Sixty times a year we need a short shaft that carries a belt pulley on the input of a gear, in a robot's wrist. Nothing supports its outer end.

Measure from the gear's input end face, z = 0, outward. The gear's end is Ø27 with six M3 threads on Ø20.5, 4.5 deep. The pulley has an 8 mm bore, is 20.2 long and starts at z = 8. Its M4 set screw bears 3.75 from that end, and its keyway, for a 2 x 2 x 10 key, lies a quarter turn anticlockwise from the screw, seen from the shaft's outer end. The key's middle is at z = 21 and the belt runs at z = 21.9.

Peak torque is 1.2 N m, with about 200 N of belt pull across the shaft, at up to 2,000 rpm. Dry and enclosed.

The overhung belt pull sets the material. At the start of the set screw's flat, 200 N on 13.4 mm bends the 8 mm shaft to about 60 MPa. C45 steel carries that easily through many reversals, so the pulley's own bore can fix the diameter, and the shaft needs no outer bearing for its own strength. The gear's input bearings carry the whole pull, though: check 200 N at 21.9 mm from the end face against the gear maker's limit before the shaft is made.

The shaft is turned in one piece with its flange. A skirt 3 mm deep fits over the gear's Ø27 end and centres it, and six screws pass the 4 mm flange. A Ø10 neck then forms the shoulder at z = 8 against which the pulley seats.

The journal is Ø7.975, so the pulley slides on without play that matters. Torque goes through the key: 1.2 N m is 300 N at the surface. The set screw only keeps the pulley from creeping outward, and a flat 0.5 mm deep stops its burr from jamming the bore. The finish is blackened.

CAD program (CadQuery, mm):

```python
"""Wrist input shaft."""

import cadquery as cq

CLEARANCE = 3.4  # M3, ISO 273 medium

in_d = 27
in_circle = 20.5
KEY_W = 2
KEY_SUNK = 1.2
PULLEY_KEY_L, PULLEY_KEY_AT = 10, 13
HUB_PLAY = 0.025
INPUT_FLANGE, INPUT_SKIRT = 4, 3
FLAT_DEPTH = 0.5

# Carries a pulley on a gear's input; z = 0 is the input's end face.
WRIST_PULLEY_Z = 8
d = 8
shoulder = WRIST_PULLEY_Z
end = WRIST_PULLEY_Z + 20
flat = (WRIST_PULLEY_Z + 0.5, WRIST_PULLEY_Z + 8)

inner = in_d / 2
rim = (in_d + 4) / 2
collar = (d + 2) / 2
stem = (d - HUB_PLAY) / 2

# Half section of a turned piece as (r, z)
section = [
    (0, 0),
    (inner, 0),
    (inner, -INPUT_SKIRT + 0.3),
    (inner + 0.3, -INPUT_SKIRT),
    (rim - 0.3, -INPUT_SKIRT),
    (rim, -INPUT_SKIRT + 0.3),
    (rim, INPUT_FLANGE - 0.3),
    (rim - 0.3, INPUT_FLANGE),
    (collar, INPUT_FLANGE),
    (collar, shoulder - 0.2),
    (collar - 0.2, shoulder),
    (stem, shoulder),
    (stem, end - 0.5),
    (stem - 0.5, end),
    (0, end),
]

shaft = cq.Workplane("XZ").polyline(section).close().revolve(360, (0, 0), (0, 1))

set_screw_flat = (
    cq.Workplane("XY")
    .box(d, 2 * d, flat[1] - flat[0], centered=(False, True, False))
    .translate((d / 2 - FLAT_DEPTH, 0, flat[0]))
)

# A quarter turn from the flat on which the set screw bears.
key_seat = cq.Plane(
    origin=(0, d / 2 - KEY_SUNK, WRIST_PULLEY_Z + PULLEY_KEY_AT),
    xDir=(0, 0, 1),
    normal=(0, 1, 0),
)
keyway = cq.Workplane(key_seat).slot2D(PULLEY_KEY_L, KEY_W).extrude(d)

holes = (
    cq.Workplane("XY")
    .polarArray(in_circle / 2, 0, 360, 6)
    .circle(CLEARANCE / 2)
    .extrude(INPUT_FLANGE)
)

result = shaft.cut(set_screw_flat).cut(keyway).cut(holes)
```
